One side of our cutting gantry runs on a size 20 profile rail, 3290 long, and is driven along a gear rack beside it. Both need a straight, flat base on top of a beam, a steel tube 120 wide and 3300 long with corners rounded by 12.

Datum: the beam's outer top edge, at mid-length. The rail's centre line lies 47 inside that edge, with 28 M5 screws at a pitch of 120, centred. The rack's screws lie 7.5 inside the edge: three racks of 1018 end to end, five M5 screws each at 240, the middle rack centred 114 toward the breaking table. The teeth stand out past the edge and must stay free. The screws reach 7 mm into the base.

Each block carries about 0.6 kN, and the rack up to 1.1 kN lengthwise. Our mill travels only 640 x 440. 60 a year.

A tube's wall is not flat enough for a rail, the rack's screws would meet its rounded corner, and the finished beam is far too long for the mill. So the seat is a separate bar, finished after it has been welded on.

- Stock: bright flat bar 60 x 10 in S235, sawn to 3290. It weld-joins easily and starts out nearly straight.
- Finish: the welds all lie on one face and can bow a beam this long by more than the 0.5 of stock. So after welding it is stress-relieved and straightened first. Then the top is ground down by 0.5 to 9.5 on a slideway grinder, which takes the full length, and drilled and tapped. Distortion from the weld is thus removed before any hole is made.
- One bar for both lines puts rail and rack on the same ground plane.
- Width: 60 inward from the beam's edge. The rail, 20 wide, ends 57 inside, so it is fully supported. The bar stops at the beam's edge, which leaves the teeth free.
- Threads: all 43 holes are M5 and go right through. The screws use 7 of the 9.5 mm.

The part in OpenSCAD (millimetres):

```openscad
/*
X seat. The origin is on the underside at mid-length, 30 inside the beam's outer top edge.

X points away from the breaking table, Y outward to the rack's teeth, and Z up.
*/

$fn = 96;
eps = 0.01;

SEAT_T = 9.5;
RAIL = [20, 17.5, 120, 5, 9.5, 8.5];
MODULE = 2;
TOOTH_PITCH = MODULE * PI;
RACK_HOLE_Y = -12.5;
RACK_HOLE_PITCH = 240;
SIDE_BEAM_XS = [14, 3314];
X_RAIL_Y = 1928;
X_RAIL_L = 3290;
X_SEAT = [60, SEAT_T];
X_SEAT_Y = 1945;
X_RACK_Y = 1980;
X_RACK_TEETH = 162;
X_RACK_X = 1550;

function middle(ends) = (ends[0] + ends[1]) / 2;

function row(count, pitch, centre = 0) =
    [for (k = [0 : count - 1]) centre + pitch * (k - (count - 1) / 2)];

function grid(xs, ys) = [for (x = xs, y = ys) [x, y]];

// Evenly spaced holes along a rail or rack.
function stations(length, pitch) = row(floor((length - 20) / pitch) + 1, pitch);

// The holes of three racks laid end to end.
function rack_holes(teeth) =
    let (length = teeth * TOOTH_PITCH)
    [for (centre = row(3, length), x = stations(length, RACK_HOLE_PITCH)) centre + x];

// Through holes in a plate whose underside is on z = 0.
module holes(points, d, depth) {
    for (p = points)
        translate([p[0], p[1], -eps])
            cylinder(d = d, h = depth + 2 * eps);
}

// Solid bar along X, its underside on z = 0.
module bar(section, length) {
    translate([-length / 2, -section[0] / 2, 0])
        cube([length, section[0], section[1]]);
}

module tapped_seat(section, length, points) {
    difference() {
        bar(section, length);
        holes(points, RAIL[3], SEAT_T);
    }
}

racks = [for (x = rack_holes(X_RACK_TEETH)) x + X_RACK_X - middle(SIDE_BEAM_XS)];

tapped_seat(X_SEAT, X_RAIL_L, concat(
    grid(stations(X_RAIL_L, RAIL[2]), [X_RAIL_Y - X_SEAT_Y]),
    grid(racks, [X_RACK_Y + RACK_HOLE_Y - X_SEAT_Y])
));
```
